Job: the planet gear of a small 5:1 reducer. Three of them circle a sun with 18 teeth inside a fixed ring with 72, all module 0.5 and 20° pressure angle, on an orbit of radius 11.25 mm.

Each turns on a drawn-cup needle bearing, 8 mm outside and 8 mm long, which must stay fixed in the gear. Hardened washers on either side stand 8.7 mm apart. The gear turns at up to 960 rpm on its pin. In an emergency stop each of its two meshes carries 100 N, and every tooth is loaded on both flanks in each turn. Sun and ring already have their share of the backlash; thin this gear's teeth by 0.03 mm. It runs in grease. We need 9,000 a year.

The orbit settles the tooth count: 2 × 11.25 / 0.5 − 18 = 27, and 18 + 2 × 27 gives the ring's 72. The tip circle is 14.5 mm.

Against the small sun, 100 N on 8.5 mm of face makes about 700 MPa of contact pressure. That is too much for soft steel, so the gear is hobbed from 16MnCr5, case-hardened and ground. Bending is mild by comparison, under 80 MPa.

I use 8.5 mm of the 8.7 mm between the washers, which leaves 0.1 mm of play on each side and covers the whole bearing. The bore is 7.98 mm, so the cup is pressed in with 0.02 mm. Between bore and tooth roots 2.1 mm of rim remains, more than four modules. Bore and tips have 0.3 mm chamfers, the first as a lead for the cup.

The model, in build123d:

```python
"""Planet."""

import math
from build123d import *

EDGE = 0.3  # edge break and lead-in
PIN_TIGHT = 0.02
MODULE, PRESSURE_ANGLE, BACKLASH = 0.5, 20, 0.03
PLANET_TEETH = 27
PLANET_W = 8.5
NEEDLE_BEARING_OD = 8  # nominal outside diameter


def turn(point, angle):
    c, s = math.cos(math.radians(angle)), math.sin(math.radians(angle))
    return (point[0] * c - point[1] * s, point[0] * s + point[1] * c)


def polar(radius, angle):
    return turn((radius, 0), angle)


def tip_d(teeth):
    return MODULE * (teeth + 2)


def contour(steps, inside=False):
    """A turned contour as (radius, z) points, with its chamfers cut."""
    face = 1 if inside else -1
    corners = [(d / 2, z, rest[0] if rest else 0) for d, z, *rest in steps]
    with_faces = [(corners[0][0] + face, corners[0][1]), *corners, (corners[-1][0] + face, corners[-1][1])]
    points = []
    for before, (r, z, size), after in zip(with_faces, corners, with_faces[2:]):
        for other in (before, after) if size else ():
            length = math.hypot(other[0] - r, other[1] - z)
            points.append((r + (other[0] - r) * size / length, z + (other[1] - z) * size / length))
        if not size:
            points.append((r, z))
    return points


def half_section(outside, inside=None):
    """The half section of a turned piece, to be revolved about z."""
    outer = contour(outside)
    inner = contour(inside, True) if inside else [(0, outer[0][1]), (0, outer[-1][1])]
    with BuildSketch(Plane.XZ) as half:
        Polygon(*outer, *inner[::-1], align=None)
    return half.sketch


def plain(d, length, edge=EDGE):
    return [(d, 0, edge), (d, length, edge)]


def flank(teeth, r_from, r_to, thicker):
    """(radius, angle from the tooth's middle) along an involute flank."""
    pitch_r = MODULE * teeth / 2
    base_r = pitch_r * math.cos(math.radians(PRESSURE_ANGLE))
    involute = lambda r: math.tan(a := math.acos(base_r / r)) - a
    half = (math.pi * MODULE / 2 + thicker) / (2 * pitch_r) + involute(pitch_r)
    start = max(r_from, base_r)
    return [(r, math.degrees(half - involute(r))) for r in (start + (r_to - start) * k / 4 for k in range(5))]


def gear(teeth, root_d, top_d, thicker):
    """A spur gear's face, with a tooth on +x."""
    side, pitch = flank(teeth, root_d / 2, top_d / 2, thicker), 360 / teeth
    foot, top = side[0][1], side[-1][1]
    with BuildSketch() as face:
        with BuildLine():
            for middle in (k * pitch for k in range(teeth)):
                for way in (-1, 1):
                    Spline(*[polar(r, middle + way * a) for r, a in side])
                    if side[0][0] > root_d / 2:
                        Line(polar(root_d / 2, middle + way * foot), polar(side[0][0], middle + way * foot))
                CenterArc((0, 0), top_d / 2, middle - top, 2 * top)
                CenterArc((0, 0), root_d / 2, middle + foot, pitch - 2 * foot)
        make_face()
    return face.sketch


def tooth_gaps(teeth):
    with BuildSketch() as gaps:
        Circle(tip_d(teeth) / 2 + MODULE)
        add(gear(teeth, MODULE * (teeth - 2.5), tip_d(teeth) + MODULE / 5, -BACKLASH), mode=Mode.SUBTRACT)
    return gaps.sketch


PLANET_OUTSIDE, PLANET_BORE = plain(tip_d(PLANET_TEETH), PLANET_W), NEEDLE_BEARING_OD - PIN_TIGHT

with BuildPart() as planet:
    revolve(half_section(PLANET_OUTSIDE, plain(PLANET_BORE, PLANET_W)), Axis.Z)
    extrude(tooth_gaps(PLANET_TEETH), amount=PLANET_W, mode=Mode.SUBTRACT)

result = planet.part
```
